- Clamps what sits on the end of a cart's drive shaft. Each shaft needs one at both ends, and one part must fit both.
- Inner end: it presses on a reducer's hollow shaft, 50 mm inside and 66 mm outside. The solid shaft ends 2 mm short of that face.
- Outer end: it presses on a bearing's inner ring, 55 mm bore with a 1 mm chamfer, with the shaft 1 mm short. It turns inside an 80 mm housing bore. From ring to end cap there are 27 mm for plate, washers and bolt head.
- One central M16 bolt, oiled and tightened to 75 N m, pulls with about 33 kN. Its locking washers are 25.4 mm across and 3.4 mm thick; the head is 10 mm high.
- 240 a year, indoors.

Because the shaft stops short of both faces, the bolt force bends this plate like a dish. The load comes in under the washers and goes out at a radius of 28.5 mm, where the bearing ring's chamfer ends.

Cut across the middle, a disc 66 mm wide and 8 mm thick with a 17.5 mm hole sees about 360 MPa at its surface. That is about a tenth over the yield point of S355, which is only some 325 MPa in bar this thick. The surface gives a little, though the section as a whole still holds; S235 would dish. It also explains the 75 N m: a normal M16 torque would dish the plate.

The diameter matches the hollow shaft's 66 mm and leaves 7 mm all round in the housing. Plate, washers and head together take 21.4 of the 27 mm.

It is drilled and parted off from bright bar, then faced on the second side so that both faces are flat. The piece is the same both ways round, so it can't be fitted wrongly.

The model, in build123d:

```python
"""End plate."""

from build123d import *

CLEAR = {3: 3.4, 4: 4.5, 5: 5.5, 6: 6.6, 8: 9, 10: 11, 12: 13.5, 16: 17.5}  # ISO 273 clearance holes
END_M = 16
END_PLATE_D = 66
END_PLATE_T = 8
CUT = Mode.SUBTRACT


def boss(d, z0, z1, at=((0, 0),), mode=Mode.ADD):
    """Cylinders along z on the part that is being built."""
    with Locations(*[(x, y, (z0 + z1) / 2) for x, y in at]):
        Cylinder(d / 2, abs(z1 - z0), mode=mode)


def hole(d, z0, z1, at=((0, 0),)):
    boss(d, z0, z1, at, CUT)


bore = CLEAR[END_M]
outside = END_PLATE_D
length = END_PLATE_T
edge = 0

with BuildPart() as part:
    boss(outside, 0, length)
    hole(bore, 0, length)
    if edge:
        chamfer(part.edges().filter_by(GeomType.CIRCLE), edge)

result = part.part
```
